- Job: a fixed stub on which one end of a centrifuge bucket hangs and swings through 90°.
- Datum: inner face of an aluminium arm, x = 0.
- The arm has a through bore, 11.5 mm H7, 16 mm long. The pin may neither rock nor turn in it.
- At the bore's far end a 14 mm washer with a 6.4 mm hole, 1.5 mm thick, and an M6 × 8 screw keep the pin from walking inward.
- The bucket's greased pocket is 12.1 mm wide. It starts 0.7 mm in front of the arm and ends blind at 7.65 mm. The pin's end face also centres the bucket.
- Load: 8.3 kN across the pin, always from the same side, 50,000 times.
- Washed, and autoclaved at 121 °C.
- 6,000 a year.

The pin is a short cantilever in fatigue, so the root decides its shape. I turn it from 17-4PH, harden it to 42 HRC and grind journal, blend and shank in one plunge.

The journal is 12 mm across and 7.5 mm long, which leaves 0.15 mm to the pocket's end. The shank is 11.545 mm, a 0.045 mm press fit over the full 16 mm. Between them runs an R2 blend with no shoulder to concentrate stress. The load sits 4.1 mm from the arm: 8,300 × 4.1 / 151 mm³ = 225 MPa, under a third of the steel's yield.

The M6 thread enters from the shank's end and its drill point stops about 4 mm short of the arm's inner face, so the root is solid. A 20° lead, 0.6 mm long, starts the pin in its bore.

The model, in FreeCAD:

```python
"""Pivot pin. It lies along Z: the arm's inner face, x = 0 in the brief, is z = 0 here; the shank points to +Z and the journal to -Z."""

import FreeCAD as App
import Part
from FreeCAD import Vector
from math import asin, cos, radians, sin, sqrt, tan

ARM_X = 82
RECESS_X = 98
PITCH = {3: 0.5, 4: 0.7, 6: 1}
PIN_D, PIN_L, PIN_EDGE = 12, 7.5, 0.3
SEAT_D = 11.5
PRESS = 0.045
SHANK_D, SHANK_L = SEAT_D + PRESS, RECESS_X - ARM_X
NECK_R, SHANK_LEAD, PIN_TAP = 2, 0.6, 8  # the root is solid, and blends into the journal without a shoulder
NECK_L = sqrt(NECK_R ** 2 - (NECK_R - (PIN_D - SHANK_D) / 2) ** 2)
PIN_JOURNAL = [(PIN_D / 2 - PIN_EDGE, -PIN_L), (PIN_D / 2, PIN_EDGE - PIN_L), (PIN_D / 2, -NECK_L)]
PIN_SHANK = [(SHANK_D / 2, 0), (SHANK_D / 2, SHANK_L - SHANK_LEAD), (SHANK_D / 2 - SHANK_LEAD * tan(radians(20)), SHANK_L)]


def turned(wire):
    """A body of revolution about Z, from a closed profile in the XZ plane."""
    return Part.Face(wire).revolve(Vector(0, 0, 0), Vector(0, 0, 1), 360)


def tap_drill_depth(d, depth):
    """To the point of the drill for a blind thread."""
    return depth + 3 * PITCH[d] + (d - PITCH[d]) / 2 / tan(radians(70))


def tapped(d, depth):
    """A blind tapped hole, down from z = 0: the thread at its major diameter, then the tap drill's run-on and point."""
    core = (d - PITCH[d]) / 2
    points = [(d / 2, 0), (d / 2, -depth), (core, -depth), (core, -depth - 3 * PITCH[d]), (0, -tap_drill_depth(d, depth)), (0, 0)]
    return turned(Part.makePolygon([Vector(x, 0, z) for x, z in points + points[:1]]))


outline = [Vector(x, 0, z) for x, z in PIN_SHANK + [(0, SHANK_L), (0, -PIN_L)] + PIN_JOURNAL]
half = asin(NECK_L / NECK_R) / 2
neck_mid = Vector(SHANK_D / 2 + NECK_R * (1 - cos(half)), 0, -NECK_R * sin(half))
neck = Part.Arc(outline[-1], neck_mid, outline[0]).toShape()

pin = turned(Part.Wire(Part.makePolygon(outline).Edges + [neck]))
pin = pin.cut(tapped(6, PIN_TAP).translated(Vector(0, 0, SHANK_L)))

result = pin
Part.show(result)
```
